This part joins a gun bracket to the tool flange of a coating robot.

**Flange side**
- Centring recess 60 mm across and 3 mm deep.
- Eight M5 threads on an 88 mm circle, the first 22.5° from the x axis.
- One 6 mm pin at x = 44 mm.

**Bracket side**
- Two upright plates, 9.5 mm thick, with inner faces 50 mm apart, 25 mm either side of the x axis.
- Each has two M5 threads in its end, at x = ±22 mm.

**Other needs**
- A gun cable and two 8 mm tubes pass through the middle, from a 30 mm bore in the flange.
- High voltage is near: an M5 earth terminal must find a place on the bracket side.
- Loads: 100 N m of tipping, 60 N m of twist. Light, and proof against powder and wiping.
- 100 a year.

Everything here sits round one axis, so the disc is turned from aluminium 6061, 104 mm across and 10 mm thick, then drilled and anodised.

A 59.96 mm spigot centres it. At 2.5 mm long it stops short of the recess's floor, so the faces meet. A 6.02 mm hole takes the pin, and the 30 mm bore carries on the flange's own.

The bracket's plates can only be screwed from behind. Their four heads are therefore sunk 5.5 mm into the flange side, just outside the spigot, which leaves 4.5 mm under each head. Tipping of 100 N m pulls such a screw with 100 / (2 × 0.044) = 1.1 kN, well within an M5.

An M5 thread at x = -34 mm takes the earth terminal. Anodising insulates, so this thread and the faces that meet the flange and the plates are masked and stay bare: the terminal then earths the disc, and the plates through it.

The part in build123d (millimetres):

```python
"""Tool disc."""

import math
from build123d import *

CLEAR = {3: 3.4, 4: 4.5, 5: 5.5, 6: 6.6, 8: 9, 10: 11, 12: 13.5, 16: 17.5, 20: 22}  # clearance holes, ISO 273
SINK = {4: (7.5, 4.5), 5: (9.5, 5.5), 6: (11, 6.5), 8: (14, 9), 10: (18, 11), 12: (20, 13)}  # counterbores for ISO 4762: across, deep
BAR_T = 9.53
PILOT_PLAY = 0.04
HOLLOW = 30
TOOL_PCD = 88
TOOL_D = 104
TOOL_T = 10
CHEEK_GAP = 50
TOOL_EARTH_AT = (-34, 0)


def polar(r, angle):
    return r * math.cos(math.radians(angle)), r * math.sin(math.radians(angle))


def ring(count, pcd, start=None, skip=()):
    """A bolt circle; it straddles the x axis unless it is given a start."""
    return [polar(pcd / 2, (180 / count if start is None else start) + 360 * k / count) for k in range(count) if k not in skip]


def top(z):
    return Plane.XY.offset(z)


def under(z):
    return Plane((0, 0, z), (1, 0, 0), (0, 0, -1))


def holes(face, points, d, depth, sink=None, cone=None):
    """Holes into a face, with a counterbore (across, deep) and a 90 degree countersink or lead-in."""
    mouth = sink[0] if sink else d
    steps = [(cone, 0), (mouth, (mouth - cone) / 2)] if cone else [(mouth, 0)]
    steps += [(mouth, -sink[1]), (d, -sink[1])] if sink else []
    tool = turned([(0, 0), *steps, (d, -depth), (0, -depth)])
    add([tool.moved(face.location * Pos(*p)) for p in points], mode=Mode.SUBTRACT)


def chamfered(profile):
    """The corners (radius, z) of a turned section given as (diameter, z) or (diameter, z, chamfer)."""
    corners, out = [Vector(p[0] / 2, p[1]) for p in profile], []
    for k, p in enumerate(profile):
        here = corners[k]
        near = (corners[k - 1], corners[(k + 1) % len(corners)])
        out += [here + (n - here).normalized() * p[2] for n in near] if len(p) > 2 else [here]
    return [(round(p.X, 4), round(p.Y, 4)) for p in out]


def turned(profile, at=Plane.XY):
    """A solid of revolution about the z axis of a plane."""
    return Solid.revolve(Face(Wire.make_polygon([(r, 0, z) for r, z in chamfered(profile)])), 360, Axis.Z).moved(at.location)


TOOL_PILOT = (60, 3)
TOOL_PIN = (TOOL_PCD / 2, 0)
TOOL_DISC = [(HOLLOW, 0.5 - TOOL_PILOT[1], 0.5), (TOOL_PILOT[0] - PILOT_PLAY, 0.5 - TOOL_PILOT[1], 0.5), (TOOL_PILOT[0] - PILOT_PLAY, 0), (TOOL_D, 0, 0.5), (TOOL_D, TOOL_T, 0.5), (HOLLOW, TOOL_T, 1)]
CHEEK_Y, CHEEK_HOLES = (CHEEK_GAP + BAR_T) / 2, (-22, 22)
CHEEK_SCREWS = [(x, s * CHEEK_Y) for x in CHEEK_HOLES for s in (-1, 1)]

with BuildPart() as disc:
    add(turned(TOOL_DISC))
    holes(top(TOOL_T), ring(8, TOOL_PCD), CLEAR[5], TOOL_T)
    holes(top(TOOL_T), [TOOL_PIN], 6.02, TOOL_T)
    holes(top(TOOL_T), [TOOL_EARTH_AT], 5, TOOL_T)
    holes(under(0), CHEEK_SCREWS, CLEAR[5], TOOL_T, sink=SINK[5])

result = disc.part
```
